Upper shell of a drone's folding arm, holding motor and rotor. A cover with a landing leg closes it at z 0. Datum (mm): pivot axis; x to the rotor, y to the leading side.

- Pivot post: 5.85 across at z 7.6, 6 at its foot. Body gussets above the pivot: z 9.0.
- Folds 112.5° toward -y; body stops meet the flanks at y ±6.
- Body's sprung detent: at 100° from x when open, tip 5.2 from the pivot, 0.8 land, 45° flanks.
- Rotor axis: x 73. Bushes 4 x 2 long start at z 5.1 and 11.3; gear radius 8.15 below.
- Motor: 7 x 16.5, front face x 63, axis z 4.3, nose 2.5; foam presses it upward.
- Two 0.7 wires leave the pivot end at 230 to 266°.
- Body rim: z 9.9. Blades: above z 13.9.
- Lift 0.4 N; torque 5.2 N mm; knocks on the leg.
- 200,000 a year.

Lift bends the arm by only 0.4 x 73 = 29 N mm. Two side walls of 1 x 8.7 mm alone would see 29 / 25 = 1.2 MPa, so 1 mm ABS walls suffice. The shell is open below, so motor and wires drop in and a two-plate mould needs no slides.

Three ribs with 6.94 mm slots grip the 7 mm can. A rear stop leaves 0.3 mm for its length to vary, and six slots above let heat out. The bush seats are 3.94 mm, with a narrower bore between them, so each bush presses in from its own end against a shoulder.

The eye is 12 mm across and 8.7 high, 0.3 below the gussets, and has about 0.2 mm play on the post. Its notches lie 2° beyond each stop, so the detent pulls the arm home. The wires run in a groove round the eye's hub.

Five screw bosses hold the cover; the two on the pod's rim take knocks on the leg.

The model, in build123d:

```python
"""Front right arm."""

import math
from collections import namedtuple
from functools import cache
from build123d import *

WALL = 1.0
DRAFT = 1.0  # pod and lugs
RIB_DRAFT = 0.6  # the arm's flanks and eye, ribs, other bosses and bores
PLAY = 0.2  # between mouldings that move
Screw = namedtuple("Screw", "d pilot clear boss")
SMALL = Screw(1.4, 1.1, 1.6, 3.4)
ARM_L, ARM_W, ARM_TOP, ROOT_TOP, ARM_FLOOR = 73.0, 12.0, 9.7, 8.7, 1.1
EYE = ARM_W / 2
POD_R = 10.4
POD_NECK = 11.8
POD_KNEE = 8.2
POD_TOP = 10.4
DISC_R, DISC_TOP, COLLAR_R, COLLAR_TOP = 8.8, 12.0, 4.1, 13.2
NUB_ANGLE, NUB_R, NUB_D = 25, 10.0, 3.0  # two bosses on the rim of the pod
VENT_FROM, VENT_PITCH, VENT_Y, VENT = 14.3, 5.3, 2.3, (3.2, 1.8)
LUG_X = ARM_L - 14.3
LUG_Y = 6.3
LUG_D = 4.2
LUG_TOP = 6.5
ROOT_SCREW, ROOT_SEAT = 28.0, 0.5
Arm = namedtuple("Arm", "pivot z sweep fold step scoop")
FRONT = Arm((23.5, 36.7), 31.5, 29.5, 112.5, (12.7, 17.5), 42)
POST_D = 5.85
DETENT_ANGLE = 100
DETENT_LAND = 0.8
DETENT_Z = (7.5, ROOT_TOP, 9.6)  # the nose bears between the first two heights; above them it leads the eye in
NOTCH_FLOOR = 5.35
NOTCH_LEAD = 2.0  # degrees by which each notch's middle lies beyond the stop
WIRE_GATE = (230, 266)  # the wires leave the eye between these angles
EYE_HUB, WIRE_HIGH = 4.05, 4.0  # they run in a groove round this hub
MOTOR_D = 7.0
MOTOR_L = 16.5
MOTOR_NOSE = 2.5
MOTOR_PLAY = 0.3  # before the rear stop: the can's length varies by 0.2
MOTOR_X, MOTOR_Z = ARM_L - 10, 4.3  # front face and axis
CRADLES = [MOTOR_X - 1.8, MOTOR_X - 7, MOTOR_X - 12.3]
BUSH_D, BUSH_L, BUSH_Z = 4.0, 2.0, (5.1, COLLAR_TOP - 1.9)
PRESS = 0.06
SIDES = (1, -1)
CUT = Mode.SUBTRACT


def bend(point):
    return point[2] if len(point) > 2 else 0


def polar(r, angle, x=0):
    return x + r * math.cos(math.radians(angle)), r * math.sin(math.radians(angle))


def rect(x0, x1, y0, y1):
    return [(x0, y0), (x1, y0), (x1, y1), (x0, y1)]


def rounded(w, h, r):
    x, y = w / 2, h / 2
    return [(x - r, -y, 90), (x, r - y), (x, y - r, 90), (x - r, y), (r - x, y, 90), (-x, y - r), (-x, r - y, 90), (r - x, -y)]


def turned(points, angle, at=(0, 0), hand=1):
    c, s = math.cos(math.radians(angle)), math.sin(math.radians(angle))
    return [(at[0] + c * p[0] - s * hand * p[1], at[1] + s * p[0] + c * hand * p[1], hand * bend(p)) for p in points]


def inset(points, by):
    """The outline moved inward; by is one size, or one for each edge."""
    edges = list(zip(points, points[1:] + points[:1]))
    way = math.copysign(1, sum(p[0] * q[1] - q[0] * p[1] for p, q in edges))
    sizes = by if isinstance(by, list) else [by] * len(points)
    normals = [math.atan2(q[1] - p[1], q[0] - p[0]) + way * math.pi / 2 for p, q in edges]
    moved = []
    for k, p in enumerate(points):
        a, b = normals[k - 1] + math.radians(bend(points[k - 1])) / 2, normals[k] - math.radians(bend(p)) / 2
        if abs(math.sin(b - a)) < 0.02:
            dx, dy = sizes[k] * math.cos(b), sizes[k] * math.sin(b)
        else:
            dx = (sizes[k - 1] * math.sin(b) - sizes[k] * math.sin(a)) / math.sin(b - a)
            dy = (sizes[k] * math.cos(a) - sizes[k - 1] * math.cos(b)) / math.sin(b - a)
        moved.append((p[0] + dx, p[1] + dy, bend(p)))
    return moved


def sketch(points, z=0, plane=Plane.XY):
    """The face inside an outline of lines and arcs."""
    edges = []
    for p, q in zip(points, points[1:] + points[:1]):
        a, b = Vector(p[0], p[1], z), Vector(q[0], q[1], z)
        middle = (a + b) / 2 + Vector(b.Y - a.Y, a.X - b.X) * math.tan(math.radians(bend(p)) / 4) / 2
        edges.append(Edge.make_three_point_arc(a, middle, b) if bend(p) else Edge.make_line(a, b))
    return plane * Face(Wire(edges))


def lean(height, draft=RIB_DRAFT):
    return abs(height) * math.tan(math.radians(draft))


def stack(*levels, plane=Plane.XY):
    """A solid through outlines at several heights: (outline, z), ..."""
    return Solid.make_loft([sketch(points, z, plane).outer_wire() for points, z in levels], ruled=True)


def prism(points, z0, z1, draft=RIB_DRAFT, plane=Plane.XY):
    """The outline at z0, drawn to z1; it narrows by the draft."""
    return stack((points, z0), (inset(points, lean(z1 - z0, draft)), z1), plane=plane)


def rib(points, tip, root):
    """A rib with this outline at its tip; it thickens toward its root."""
    return prism(points, tip, root, -RIB_DRAFT)


def pin(at, d, tip, root, draft=RIB_DRAFT):
    """A boss or core pin of diameter d at its tip; it thickens toward its root."""
    plane = Plane((*at[:2], tip), x_dir=(1, 0, 0), z_dir=(0, 0, root - tip))
    if not draft:
        return Solid.make_cylinder(d / 2, abs(root - tip), plane)
    return Solid.make_cone(d / 2, d / 2 + lean(root - tip, draft), abs(root - tip), plane)


def bore(at, d, z0, z1):
    return pin(at, d, z0, z1, 0)


def pilot_hole(at, screw, opening, floor):
    """The cored hole in which a screw forms its thread."""
    return pin(at, screw.pilot - lean(floor - opening), floor, opening)


def mouth(at, d, z, way, size=0.3):
    """The lead-in chamfer of a hole that opens at z, upward (way 1) or downward."""
    return pin(at, d - 0.1, z - way * (size + 0.05), z + way * 0.05, 45)


def arm_outline(arm):
    return [(arm.step[1], -EYE), (ARM_L - 7, -EYE), (ARM_L - 7, EYE), (0, EYE, 105), (*polar(EYE, 195), 105), (*polar(EYE, 300), -arm.scoop)]


def pod_outline():
    x, y = polar(POD_R, 113, ARM_L)
    return [(ARM_L - POD_NECK, -EYE - 0.3), (x, -y, 113), (ARM_L + POD_R, 0, 113), (x, y), (ARM_L - POD_NECK, EYE + 0.3, 35)]


ROTOR = (ARM_L, 0)
LUGS = [(LUG_X, s * LUG_Y) for s in SIDES]
NUBS = [polar(NUB_R, s * NUB_ANGLE, ARM_L) for s in SIDES]


@cache
def arm_skin(arm):
    beam = inset([(arm.step[1], -EYE), (ARM_L - 7, -EYE), (ARM_L - 7, EYE), (arm.step[0], EYE)], lean(ROOT_TOP))
    pod = pod_outline()
    with BuildPart() as skin:
        add(prism(arm_outline(arm), 0, ROOT_TOP))
        add(stack((beam, ROOT_TOP), (inset(beam, 0.9), ARM_TOP)))
        add(stack((pod, 0), (inset(pod, lean(POD_KNEE, DRAFT)), POD_KNEE), (inset(pod, 1.1), POD_TOP)))
        add(pin(ROTOR, 2 * DISC_R - 1, DISC_TOP, POD_TOP, 15))
        add(pin(ROTOR, 2 * COLLAR_R, COLLAR_TOP, DISC_TOP, 5))
        add([pin(at, LUG_D - 0.3, LUG_TOP, 0, DRAFT) for at in LUGS] + [pin(at, NUB_D - 0.1, POD_KNEE - 0.5, 0) for at in NUBS])
    return skin.part


def wedge(tip, back, land=DETENT_LAND):
    """The outline of a detent's nose or notch, which points at the pivot."""
    half = land / 2 + back - tip
    return [(back, -half), (back, half), (tip, land / 2), (tip, -land / 2)]


def sector(inner, outer, start, end):
    return [polar(inner, start), (*polar(outer, start), end - start), polar(outer, end), (*polar(inner, end), start - end)]


def wire_gate():
    return prism(sector(EYE_HUB + 0.3, EYE + 1, *WIRE_GATE), -0.5, WIRE_HIGH - 0.5)


def notches(arm, tip, root):
    """Where the detent clicks in: one for the open arm, one for the folded arm."""
    outline = inset(wedge(NOTCH_FLOOR, EYE + 1), lean(DETENT_Z[0]))
    return [rib(turned(outline, DETENT_ANGLE + turn), tip, root) for turn in (-NOTCH_LEAD, arm.fold + NOTCH_LEAD)]


def eye_bore():
    return pin((0, 0), POST_D + PLAY, ROOT_TOP, -ARM_FLOOR)


def u_slot(width, x0, x1):
    """A slot across a rib that opens downward with a lead-in, and ends in a half circle about the motor's axis."""
    flare = width / 2 + lean(MOTOR_Z - 1.6)
    return prism([(-flare, 1.6), (-flare - 0.8, -1), (flare + 0.8, -1), (flare, 1.6), (width / 2, MOTOR_Z, 179), (-width / 2, MOTOR_Z)], x0, x1, 0, Plane.YZ)


def vent_slots():
    return [prism(turned(rounded(*VENT, 0.7), 0, (ARM_L - VENT_FROM - k * VENT_PITCH, side * VENT_Y)), ROOT_TOP - 1, ARM_TOP + 0.5, 0) for k in range(3) for side in SIDES]


@cache
def arm_upper(arm):
    """The arm's upper shell, open below: eye, wire channel, motor cradle and pod."""
    pod, ceiling = inset(pod_outline(), WALL), ARM_TOP - WALL
    beam = inset(rect(arm.step[1] + 1, ARM_L - 7, WALL - EYE, EYE - WALL), lean(ROOT_TOP - WALL))
    with BuildPart() as upper:
        add(arm_skin(arm))
        add([prism(inset(arm_outline(arm), WALL), 0, ROOT_TOP - WALL), stack((beam, ROOT_TOP - WALL), (inset(beam, 0.7), ceiling)),
             stack((pod, 0), (inset(pod, lean(POD_KNEE, DRAFT)), POD_KNEE - 0.3), (inset(pod, 0.9), POD_TOP - WALL)),
             pin(ROTOR, 2 * DISC_R - 2.6, DISC_TOP - WALL, POD_TOP - WALL, 15)], mode=CUT)
        # Eye: a hub, solid behind the notches, with a groove for the wires
        add([pin((0, 0), 2 * EYE_HUB, 0, ROOT_TOP - 0.5), pin((0, 0), 2 * EYE - 1.1, WIRE_HIGH, ROOT_TOP - 0.5) & prism(inset(arm_outline(arm), 0.5), 0, ROOT_TOP, 0)])
        add(rib([(2.2, 2.2), (3.6, 3.6), (3.6, 5.5), (0, 5.5, WIRE_GATE[0] - 90), polar(5.5, WIRE_GATE[0]), (*polar(3.2, WIRE_GATE[0]), 45 - WIRE_GATE[0])], 0, ROOT_TOP - 0.5))
        add([eye_bore(), mouth((0, 0), POST_D + PLAY + 0.2, 0, -1), wire_gate(), *notches(arm, -0.1, ARM_TOP)], mode=CUT)
        # Motor cradle between a bulkhead and a rear stop
        for x, width in [(MOTOR_X + 0.53, MOTOR_NOSE + 1.4), *((x, MOTOR_D - PRESS) for x in CRADLES)]:
            span, top = (6.9, POD_KNEE + 1.4) if x > MOTOR_X else (EYE - 0.6, ceiling + 0.1)
            add(rib(rect(x - 0.45, x + 0.45, -span, span), 0.8, top) - u_slot(width, x - 1, x + 1) & arm_skin(arm))
        back = MOTOR_X - MOTOR_L - MOTOR_PLAY
        stop = rect(back - 1.1, back, -1.1, 1.1)
        add(stack((inset(stop, [0.05, 0.5, 0.05, 0.05]), MOTOR_Z + 1.8), (inset(stop, 0.03), MOTOR_Z + 2.7), (stop, ceiling + 0.1)))
        # Screw bosses and the tube of the bushes
        add([rib(rect(x - 2, x + 2, y * 4.5 / LUG_Y, y * 5.5 / LUG_Y), 0, ceiling) for x, y in LUGS])
        add([pin((ROOT_SCREW, 0), SMALL.boss, ROOT_SEAT + ARM_FLOOR, ceiling + 0.1), pin(ROTOR, BUSH_D + 2.2, BUSH_Z[0], DISC_TOP - 0.5)])
        if arm is FRONT:  # two more screws take a knock on the leg
            add([pin(at, NUB_D, 0, POD_KNEE + 0.6, 0) & arm_skin(arm) for at in NUBS])
            add([pilot_hole(at, SMALL, 0, POD_KNEE - 1.7) for at in NUBS], mode=CUT)
        add([pilot_hole(at, SMALL, 0, 4.4) for at in LUGS] + [pilot_hole((ROOT_SCREW, 0), SMALL, ROOT_SEAT + ARM_FLOOR, ceiling)], mode=CUT)
        add([bore(ROTOR, BUSH_D - PRESS, z, z + BUSH_L) for z in BUSH_Z] + [pin(ROTOR, BUSH_D - 1.2, BUSH_Z[1], BUSH_Z[0])], mode=CUT)
        add([mouth(ROTOR, BUSH_D - PRESS, COLLAR_TOP, 1), mouth(ROTOR, BUSH_D - PRESS, BUSH_Z[0], -1, 0.2), *vent_slots()], mode=CUT)
    return upper.part


def handed(part, hand):
    if hand > 0:
        return part
    with BuildPart() as other:
        add(part)
        mirror(about=Plane.XZ, mode=Mode.REPLACE)
    return other.part


result = handed(arm_upper(FRONT), 1)
```
